A liquid handler's probe slides through a fixed aluminium foot, which also holds vials down while the probe withdraws. This bush lines the foot's hole.

What it has to do:
- Steady a steel probe of 2.3 mm diameter, unlubricated, all day.
- Insulate the probe from the foot, as it senses liquid by capacitance.
- Fit a 7 mm hole through the 5 mm foot. On the underside the hole has a recess 12.5 mm wide and 2 mm deep, with room for a retainer.
- Leave the underside flat, since vial caps are pulled up against it with up to 67 N.
- Let a technician refit the probe from above without hunting for the hole.
- Keep within 16 mm above the foot, where a moving sleeve stops, and 11 mm behind the probe's axis, where the column stands.
- Withstand water and ethanol at 5 to 40 °C.

Yearly need: 300.

PTFE answers three demands at once: it runs dry on steel, insulates, and is untouched by ethanol. At 300 a year it is turned from rod.

The bore is turned to 2.5 mm, 0.1 mm clear of the probe all round, and stays parallel for 5.8 mm. Pressed into the foot, it closes by about as much as the hole squeezes the shank, 0.08 mm. That leaves 0.06 mm all round, and the probe still runs free. Above it a 60 degree funnel opens to 5 mm, more than twice the probe's width, for refitting.

The shank is 7.08 mm in a 7 mm hole. PTFE creeps, so that tightness cannot be relied on to hold it. An 11 mm head stops it going down, and a steel push-on ring, biting into the shank inside the recess, stops it coming up. The shank is 5 mm long and ends flush with the foot. A small taper at its end starts it in the hole.

If a cap pressed on the bush alone, its end face would carry 67 / 28 = 2.4 MPa. The ring's bite in the soft PTFE would then have to hold the whole 67 N, which is unproven: before the batch is turned, a bush held by its ring alone, in a trial hole of 7.2 mm where the shank is loose, must be pushed up with 67 N and stay put. In the foot's own hole the fresh press fit would help, and that help creeps away. The head is 3 mm high, so 13 mm remains below the sleeve at its lowest.

The model, in FreeCAD:

```python
"""Probe guide."""

from math import radians, tan

import FreeCAD as App
import Part
from FreeCAD import Vector

TIGHT = 0.08
END_T = 5
SEAL_D, SEAL_HEAD, GUIDE_BORE, FUNNEL_D, FUNNEL_ANGLE = 7, 11, 2.5, 5, 60


def turned(*profile):
    """A profile of (diameter, z) corners revolved about z."""
    points = [Vector(d / 2, 0, z) for d, z in profile]
    face = Part.Face(Part.makePolygon(points + points[:1]))
    return face.revolve(Vector(0, 0, 0), Vector(0, 0, 1), 360)


def lead_in(mouth, bore, z, inward=-1):
    """The corners of a countersunk mouth."""
    return [(mouth, z), (bore, z + inward * (mouth - bore) / 2 / tan(radians(FUNNEL_ANGLE / 2)))]


d = SEAL_D + TIGHT
length = END_T
head = 3

result = turned((GUIDE_BORE, -length), (d - 0.6, -length), (d, 0.6 - length), (d, 0), (SEAL_HEAD, 0), (SEAL_HEAD, head), *lead_in(FUNNEL_D, GUIDE_BORE, head))
Part.show(result)
```
